A small gearmotor bends the thumb of a prosthetic hand through one pair of spur gears. The motor's gear is needed, 500 a year. Its shaft is 3 mm across with a flat 1 mm from the axis, turns at up to 1,670 rpm and gives at most 42 N mm. The brass wheel that it drives has 28 teeth of module 0.4 and 20° pressure angle, on a parallel axis 9.6 mm away. Measured along the shaft from the motor's face, the heads of the motor's screws end at 8.6 mm, and they reach to within 3.3 mm of the shaft's axis. The shaft itself ends at 11.3 mm. The pair runs both ways, with a little grease, inside a cover.

The centres settle the teeth: 2 x 9.6 / 0.4 − 28 = 20. That makes the gear 8.8 mm over its tips, so it would foul the screw heads and has to sit beyond them. Between heads and shaft end there are 2.7 mm; I make it 2.4 wide and leave out a hub.

That width is ample. 42 N mm on a pitch radius of 4 mm is 10.5 N at the tooth, or about 34 MPa at its root.

The bore is D-shaped, 0.02 over the shaft, so the flat carries the torque. Along the shaft that fit holds nothing: threadlocker keeps the gear in its place, 0.2 mm clear of the screw heads, and no set screw is needed in a gear this thin.

Stainless 303 is chosen because it cuts freely and is harder than the brass wheel; the pinion's teeth mesh more often. The blank is turned, the bore broached and the teeth hobbed. Each tooth is thinned by 0.04 mm for backlash, so the pair doesn't bind when the drive reverses.

The part in CadQuery (millimetres):

```python
"""Thumb pinion. z = 0 is its end away from the motor, 11.2 mm from the motor's face; +z points to the motor."""

import math
import cadquery as cq

MODULE = 0.4
THUMB_TEETH = (20, 28)
BACKLASH = 0.04
GEAR_W = 2.4
SHAFT_D, SHAFT_FLAT = 3, 1  # the flat's distance from the axis


def polar(r, degrees):
    return r * math.cos(math.radians(degrees)), r * math.sin(math.radians(degrees))


def d_bore(d=SHAFT_D, flat=SHAFT_FLAT, play=0.02):
    r, flat = (d + play) / 2, flat + play / 2
    half = math.sqrt(r * r - flat * flat)
    return cq.Workplane("XY").moveTo(-half, flat).threePointArc((0, -r), (half, flat)).close()


def teeth(module, count, backlash):
    """An involute wheel of 20 degrees, with a tooth on +x."""
    pitch, angle = module * count / 2, math.radians(20)
    base, root, tip = pitch * math.cos(angle), pitch - 1.25 * module, pitch + module

    def involute(r):
        a = math.acos(min(base / r, 1))
        return math.tan(a) - a

    def half(r):
        return math.degrees((math.pi * module / 2 - backlash) / (2 * pitch) + involute(pitch) - involute(r))

    def at(r, way, tooth):
        return polar(r, 360 * tooth / count + way * half(r))

    low = max(base, root)
    outline = cq.Workplane("XY").moveTo(*at(root, 1, -1))
    for k in range(count):
        outline = outline.lineTo(*at(root, -1, k))
        if low > root:
            outline = outline.lineTo(*at(low, -1, k))
        outline = (
            outline.threePointArc(at(pitch, -1, k), at(tip, -1, k))
            .lineTo(*at(tip, 1, k))
            .threePointArc(at(pitch, 1, k), at(low, 1, k))
        )
        if low > root:
            outline = outline.lineTo(*at(root, 1, k))
    return outline.close()


count = THUMB_TEETH[0]
bore = SHAFT_D
flat = SHAFT_FLAT

gear = teeth(MODULE, count, BACKLASH).extrude(GEAR_W)
gear = gear.cut(d_bore(bore, flat).extrude(GEAR_W))

result = gear
```
